- Weather cover for a satellite antenna over a drone's rear motor; IP45, sun and spray. Radio signals must pass.
- Datum: the top face of the round base it stands on, at its centre. The base is 50 mm across.
- A locating lip on the base is 46.6 mm across at its foot, 46.2 mm at its top, and 2 mm high.
- The satellite antenna is 10 mm high, with a ground plane 40 mm across at its bottom. It weighs 24 g, faces the sky and is carried by the cover.
- A second antenna stands below it, 17.5 mm off centre, and reaches 22.2 mm above the base. Keep at least 3.5 mm of air between it and the ground plane.
- Two an aircraft, 30,000 a year.

Metal or carbon would shut the signals out, so the cover is polycarbonate, moulded with a 1.6 mm wall. It can be welded to a polycarbonate base for a tight seam.

The height follows from the stack: 22.2 mm for the lower antenna, 4.2 mm of air, 10 mm for the satellite antenna and 1.6 mm of roof make 38 mm. The satellite antenna is glued under the flat roof, as high as it can sit.

The foot is 50 mm across, flush with the base. Its bore of 46.8 mm slips over the lip with 0.1 mm a side. The outside narrows to 44 mm at the top. At the ground plane's height the bore is still about 42 mm, enough for the 40 mm disc. This taper also frees the part from its mould. The upper edge is rounded by 4 mm.

The part in build123d (millimetres):

```python
"""RTK cap."""

import math
from build123d import *

CUT = Mode.SUBTRACT
HERE = Location()
RTK_D = 50
RTK_TOP_D = 44
RTK_H = 38


def outline(corners, inset=0.0, z=0.0):
    """A face from corners (x, y) or (x, y, radius), with every side moved in by inset."""
    points = [Vector(c[0], c[1], z) for c in corners]
    sense = math.copysign(1, sum(a.cross(b).Z for a, b in zip(points, points[1:] + points[:1])))
    bends = []
    for k, point in enumerate(points):
        come, go = (point - points[k - 1]).normalized(), (points[(k + 1) % len(points)] - point).normalized()
        point += Vector(0, 0, sense).cross(come + go) * (inset / (1 + come.dot(go)))
        turn = sense * math.atan2(come.cross(go).Z, come.dot(go))
        radius = max(corners[k][2] - inset * math.copysign(1, turn), 0.4) if len(corners[k]) > 2 else 0
        reach = radius * math.tan(abs(turn) / 2)
        bends.append((point - come * reach, come, point + go * reach))
    edges = []
    for (start, come, end), (following, _, _) in zip(bends, bends[1:] + bends[:1]):
        if (end - start).length > 1e-6:
            edges.append(Edge.make_tangent_arc(start, come, end))
        if (following - end).length > 1e-6:
            edges.append(Edge.make_line(end, following))
    return Face(Wire(edges))


def feature(solids, at, mode):
    """Adds or cuts solids at each place in the part being built, and hands them back."""
    placed = [solid.moved(place) for place in (at if isinstance(at, list) else [at]) for solid in solids]
    if mode != Mode.PRIVATE:
        add(placed, mode=mode)
    return placed


def spun(profile, at=HERE, mode=Mode.ADD, arc=360):
    """A profile of corners (r, z) revolved about z."""
    return feature([Solid.revolve(Rot(0, 0, -arc / 2 * (arc < 360)) * Rot(90, 0, 0) * outline(profile), arc, Axis.Z)], at, mode)


def rtk_cap_profile(wall):
    return [(0, 0), (RTK_D / 2 - wall, 0), (RTK_TOP_D / 2 - wall, RTK_H - wall, 4 - wall), (0, RTK_H - wall)]


with BuildPart() as cap:
    spun(rtk_cap_profile(0))
    spun(rtk_cap_profile(1.6), mode=CUT)

result = cap.part
```
